Turning base plate of a toy robot arm, 100,000 a year. Heights are above the table; x runs forward along the arm from the turning axis, y to its left.

- It rides on a drum's rim, 86 mm across, at height 53.5. Parts outside the drum rise to 46.
- A bush in the drum, 11.2 mm bore, lies from 19.4 to 25.4.
- Below it sits the worm wheel, bore 11.2. Its six sprung ridges, points at 4.7 mm radius, lie between 5.2 and 9.5 and must slip at 0.6 N m. A 12 mm washer closes the stack at 5.
- Drum stops, radius 36 to 42, top at 50, are set for a 4 mm wide stop straight ahead.
- Two cheeks stand at 56. Each has a tongue 25 × 3 × 2.3 mm, x −29.5 to −4.5, |y| 10.2 to 13.2, and takes screws at x −35.5 and 1.3, |y| 13.1.
- A cylinder pivots at x 27.5, y −24, height 66, on 4 mm trunnions, 14 mm between shoulders. It pushes down and forward with 76 N, 34° to 55° off plumb as the arm swings, and pulls back along the same line with 6 N.

Everything here can be one ABS moulding that parts at the rim of its skirt. The deck is 2.5 mm thick, from the drum's rim at 53.5 to the cheeks' feet at 56, with six ribs below. A 95 mm skirt reaches down to 47, 1 mm above the parts outside the drum.

An 11 mm spigot runs down to height 5 through bush and wheel. It is cored from above to even walls, and its thicker tip takes a tapping screw. Eighteen flutes, 0.5 mm deep, give the wheel's ridges a seat every 20°.

The stop under the deck reaches 47, so it overlaps the drum's stops by 3 mm. Cranked against them, it takes 0.6 / 0.038 = 16 N.

The cylinder's two lugs open upward. The 76 N push, of which up to 76 × sin 55° = 62 N runs forward, goes into their closed side, and lips that stand 0.2 mm over each trunnion hold the 6 N pull. Slots and 2.4 mm holes in the deck take the cheeks. A low guard wall rises behind them.

The model, in build123d:

```python
"""Turntable. x points along the arm, y to its left."""

from math import atan2, copysign, cos, degrees, pi, radians, sin, sqrt, tan
from build123d import *

DRAFT, FINE = tan(radians(1)), tan(radians(0.6))  # walls; ribs, bosses and deep cores
BASE_WALL = 2.5
RIB = 1.0
PLAY = 0.2  # on the diameter of a running fit
THROAT, TIGHT_THROAT = 0.15, 0.2  # what each lip of a snap bearing stands over its pin; where a cylinder can pull it out
CLEAR = 2.4
BIG_PILOT = 2.3
SIDES = (1, -1)
SHOULDER = (-20.5, 67.5)  # behind the base axis, above the table
FLUTES, FLUTE_DEPTH, FLUTE_FLANK, FLUTE_TOP = 18, 0.5, 40, 9.5
TUNNEL_TOP = 19.4
TABLE_D, TABLE_SKIRT, TABLE_TOP, SPIGOT, SPIGOT_END = 95, 47, 56, 11, 5
DRUM_TOP, GUARD_TOP = TABLE_TOP - BASE_WALL, 66
STOP_R, STOP_WIDTH = 38.4, 4
TRUNNION = 4
CHEEK_IN = 10.2
CHEEK_RIM = 16
CHEEK_TONGUE, CHEEK_SCREWS, CHEEK_MIDDLE = (-9, 16), (-15, 21.8), (CHEEK_IN + CHEEK_RIM) / 2  # a tongue in the deck, and two screws from below
SHOULDER_FOOT = (27.5, 66)
SHOULDER_SIDE = 24
FORK_GAP = 7.2
CORES = []  # every hollow of the piece being built, with the way its steel is drawn: the moulds are made from these


def ring(x, y, r):
    """A node of an outline that wraps round a circle; a plain node is a corner (x, y) or (x, y, fillet)."""
    return (x, y, r, "ring")


def disc(x, y, d):
    return [ring(x, y, d / 2)]


def rect(x0, y0, x1, y1, r=0):
    return [(x0, y0, r), (x1, y0, r), (x1, y1, r), (x0, y1, r)]


def bar(a, b, width):
    """A strip from a to b with square ends."""
    n = (Vector(b) - Vector(a)).normalized().cross(Vector(0, 0, width / 2))
    return [(p[0] + s * n.X, p[1] + s * n.Y) for p, s in ((a, 1), (b, 1), (b, -1), (a, -1))]


def polar(r, degrees, about=(0, 0)):
    return (about[0] + r * cos(radians(degrees)), about[1] + r * sin(radians(degrees)))


def turned(nodes, degrees, about=(0, 0)):
    c, s = cos(radians(degrees)), sin(radians(degrees))
    return [(about[0] + n[0] * c - n[1] * s, about[1] + n[0] * s + n[1] * c, *n[2:]) for n in nodes]


def outline(nodes, z=0, inset=0):
    """The lines and arcs through the nodes at height z, moved inward by inset."""
    if len(nodes) == 1:
        return [Edge.make_circle(nodes[0][2] - inset, Plane((*nodes[0][:2], z)))]
    if sum(a[0] * b[1] - b[0] * a[1] for a, b in zip(nodes, nodes[1:] + nodes[:1])) < 0:
        nodes = nodes[::-1]
    at, wrap = [complex(*n[:2]) for n in nodes], [n[2] if len(n) == 4 else 0 for n in nodes]
    ways = []
    for a, b, ra, rb in zip(at, at[1:] + at[:1], wrap, wrap[1:] + wrap[:1]):
        lean = (ra - rb) / abs(b - a)
        ways.append((b - a) / abs(b - a) * complex(sqrt(1 - lean * lean), lean))
    corners = []
    for n, p, r, u, v in zip(nodes, at, wrap, ways[-1:] + ways, ways):
        turn = atan2((v / u).imag, (v / u).real)
        if r:
            turn, centre, r = turn % copysign(2 * pi, r), p, r - inset
        else:
            r = copysign(max(n[2] - copysign(1, turn) * inset, 0.1), turn) if n[2:] and n[2] and abs(turn) > 0.01 else 0
            centre = p + u * complex(-tan(turn / 2), 1) * (r + inset)
        corners.append([Vector(q.real, q.imag, z) for q in (centre - 1j * r * u * complex(cos(turn * k), sin(turn * k)) for k in ((0, 0.5, 1) if r else (0,)))])
    edges = []
    for c, after in zip(corners, corners[1:] + corners[:1]):
        edges += [Edge.make_three_point_arc(*c)] if c[1:] else []
        edges.append(Edge.make_line(c[-1], after[0]))
    return edges


def flank(a, b):
    """The plane or cone between two edges."""
    if a.geom_type == GeomType.LINE:
        return Face(Wire.make_polygon([a @ 0, a @ 1, b @ 1, b @ 0]))
    if abs(a.arc_center.X - b.arc_center.X) + abs(a.arc_center.Y - b.arc_center.Y) > 1e-6:
        return Face.make_surface_from_curves(a, b)
    way = (a @ 0 - a.arc_center).cross(a % 0)
    return Face.revolve(Edge.make_line(a @ 0, b @ 0), degrees(a.length / a.radius), Axis(a.arc_center, (0, 0, copysign(1, way.Z))))


def lofted(nodes, levels):
    """A solid through the outline at each (z, inset)."""
    if len(nodes) == 1:
        x, y, r = nodes[0][:3]
        return Pos(x, y) * spun([(0, levels[0][0]), *((r - inset, z) for z, inset in levels), (0, levels[-1][0])])
    nodes = [n[:2] if len(n) == 3 and n[2] <= min(inset for _, inset in levels) else n for n in nodes]  # a wall swallows a smaller fillet
    rims = [outline(nodes, z, inset) for z, inset in levels]
    faces = [flank(a, b) for low, high in zip(rims, rims[1:]) for a, b in zip(low, high)]
    return Solid(Shell([Face(Wire(rims[0])), *faces, Face(Wire(rims[-1]))])).fix()


def drafted(nodes, z0, z1, edge=0, inset=0, slope=DRAFT):
    """The outline at z0, narrowing toward z1, where its edge is chamfered."""
    far = inset + slope * (abs(z1 - z0) - edge)
    return lofted(nodes, [(z0, inset), *([(z1 - copysign(edge, z1 - z0), far)] if edge else []), (z1, far + edge)])


def spun(profile, axis=Axis.Z):
    """A solid of revolution through (radius, place along the axis)."""
    order = {(0, 0, 1): lambda r, s: (r, 0, s), (1, 0, 0): lambda r, s: (s, r, 0), (0, 1, 0): lambda r, s: (r, s, 0)}[tuple(axis.direction)]
    return Solid.revolve(Face(Wire.make_polygon([axis.position + order(*p) for p in profile])), 360, axis)


def along(plane, nodes, a, b):
    """The outline, drawn on a plane, pushed without draft from a to b along its normal."""
    return plane * Solid.extrude(Face(Wire(outline(nodes, a))), (0, 0, b - a))


def core(solid, way):
    """Cuts a hollow whose steel is drawn along way: +Z and -Z are the mould's halves, any other a slide."""
    CORES.append((add(solid, mode=Mode.SUBTRACT).solids(), way))


def pad(nodes, z0, z1, edge=0, inset=0, slope=DRAFT):
    add(drafted(nodes, z0, z1, edge, inset, slope))


def pocket(nodes, z0, z1, edge=0, inset=0, slope=DRAFT):
    """A drafted hollow with its mouth at z0 and its floor at z1."""
    core(drafted(nodes, z0, z1, edge, inset, slope), "+Z" if z0 > z1 else "-Z")


def hole(at, d, z0, z1):
    """A pin hole from z0 to z1; d at z1, and drafted if it is deep."""
    slope = FINE * (abs(z1 - z0) > 3.05)
    pocket(disc(*at, d + 2 * slope * abs(z1 - z0)), z0, z1, slope=slope)


def pilot(at, d, z0, z1):
    """The hole of a tapping screw: d halfway along the screw."""
    pocket(disc(*at, d + 8 * FINE), z0, z1, slope=FINE)


def ribs(lines, z0, z1, width=RIB):
    """Ribs that stand on z0 and end at z1, width thick at their tips."""
    add([drafted(bar(a, b, width + 2 * FINE * abs(z1 - z0)), z0, z1, slope=FINE) for a, b in lines])


def keyhole(at, d, way, length, lip=THROAT):
    """The outline of a snap bearing for a pin of diameter d, open toward the angle way."""
    r, throat = (d + PLAY) / 2, d / 2 - lip
    x = sqrt(r * r - throat * throat) + 0.15
    return turned([ring(0, 0, r), (x, -throat), (length, -throat - 0.2 * length), (length, throat + 0.2 * length), (x, throat)], way, at)


XZ = Plane(origin=(0, 0, 0), x_dir=(1, 0, 0), z_dir=(0, -1, 0))  # outlines in x and z; its normal is -y
YZ = Plane.YZ
FLUTE_CREST = SPIGOT / 2 - 0.15


def vee(point, foot):
    """The section of the clutch's flutes and of the ridges that sit in them, from the radius of its point out to foot."""
    return [(point, 0, 0.2), *((foot, side * (foot - point) / tan(radians(FLUTE_FLANK))) for side in SIDES)]


under, crown = DRUM_TOP, TABLE_D - 3.4
with BuildPart() as table:
    pad(disc(0, 0, TABLE_D), TABLE_SKIRT, TABLE_SKIRT + 4, 0.6)
    pad(disc(0, 0, crown), TABLE_SKIRT + 3, TABLE_TOP, 0.8)
    guard = spun([(crown / 2 - 2.4, TABLE_TOP - 1), (crown / 2 - 0.3, TABLE_TOP - 1), (crown / 2 - 0.6, GUARD_TOP), (crown / 2 - 2.1, GUARD_TOP)])
    add(guard & along(YZ, [(-21, TABLE_TOP - 1), (-13, GUARD_TOP), (13, GUARD_TOP), (21, TABLE_TOP - 1)], -50, 0))
    for side in SIDES:  # the lugs that the shoulder barrel snaps into
        x, y, foot = SHOULDER_FOOT[0], -SHOULDER_SIDE + side * FORK_GAP, TABLE_SKIRT + 3.3
        lug = drafted(rect(10, y - side * 0.3, 40, y + side * 3), foot, 75)
        add(lug & along(XZ, [(14, foot), (x + 4.2, foot), (x + 3.8, 71.5, 1.5), (x - 4.5, 71.5, 2)], 0, 40))
        pad(rect(x - 4.6, y + side * 2, x - 2.6, y + side * 5), foot, 68, 0.4)
        core(along(XZ, keyhole(SHOULDER_FOOT, TRUNNION, 90, 6, TIGHT_THROAT), -y + side, -y - side * 3.5), "+Z")
    core(lofted(disc(0, 0, TABLE_D - 3.6), [(TABLE_SKIRT, 0), (TABLE_SKIRT + 1.6, 0.1), (TABLE_SKIRT + 2.4, 2.1), (under, 2.3)]), "-Z")
    ribs([(polar(5, a), polar(34, a)) for a in range(0, 360, 60)], under + 0.2, TABLE_SKIRT, 1.4)
    add(spun([(0, SPIGOT_END), (FLUTE_CREST - 0.3, SPIGOT_END), (FLUTE_CREST, SPIGOT_END + 0.3), (SPIGOT / 2, TUNNEL_TOP - 0.2), (SPIGOT / 2 + 0.5, under), (0, under)]))
    core([drafted(turned(vee(FLUTE_CREST - FLUTE_DEPTH, SPIGOT / 2), 360 / FLUTES * k), SPIGOT_END, FLUTE_TOP, slope=FINE) for k in range(FLUTES)], "-Z")
    pocket(disc(0, 0, SPIGOT - 2.2), TABLE_TOP, SPIGOT_END + 9.5)
    pilot((0, 0), BIG_PILOT, SPIGOT_END, SPIGOT_END + 9.5)
    pad(rect(STOP_R - 2, -STOP_WIDTH / 2, STOP_R + 1.6, STOP_WIDTH / 2), under, TABLE_SKIRT, slope=FINE)
    for side in SIDES:
        x0, x1 = (SHOULDER[0] + u for u in CHEEK_TONGUE)
        for u in CHEEK_SCREWS:
            hole((SHOULDER[0] + u, side * CHEEK_MIDDLE), CLEAR, under, TABLE_TOP)
        pocket(rect(x0 - 0.1, side * (CHEEK_IN - 0.1), x1 + 0.1, side * (CHEEK_IN + 3.1)), TABLE_TOP, under, slope=0)
        pad(rect(x0 - 4, side * (CHEEK_RIM + 0.3), x1 + 9, side * (CHEEK_RIM + 1.6)), TABLE_TOP, TABLE_TOP + 1.2)
    pocket(rect(-31, -SHOULDER_SIDE + 0.5, 22, -SHOULDER_SIDE + 3.5), TABLE_TOP + 0.5, under - 0.5)  # the slots beside the cheeks
    pocket(rect(-27, SHOULDER_SIDE - 2, -9, SHOULDER_SIDE + 0.5), TABLE_TOP + 0.5, under - 0.5)

result = table.part
```
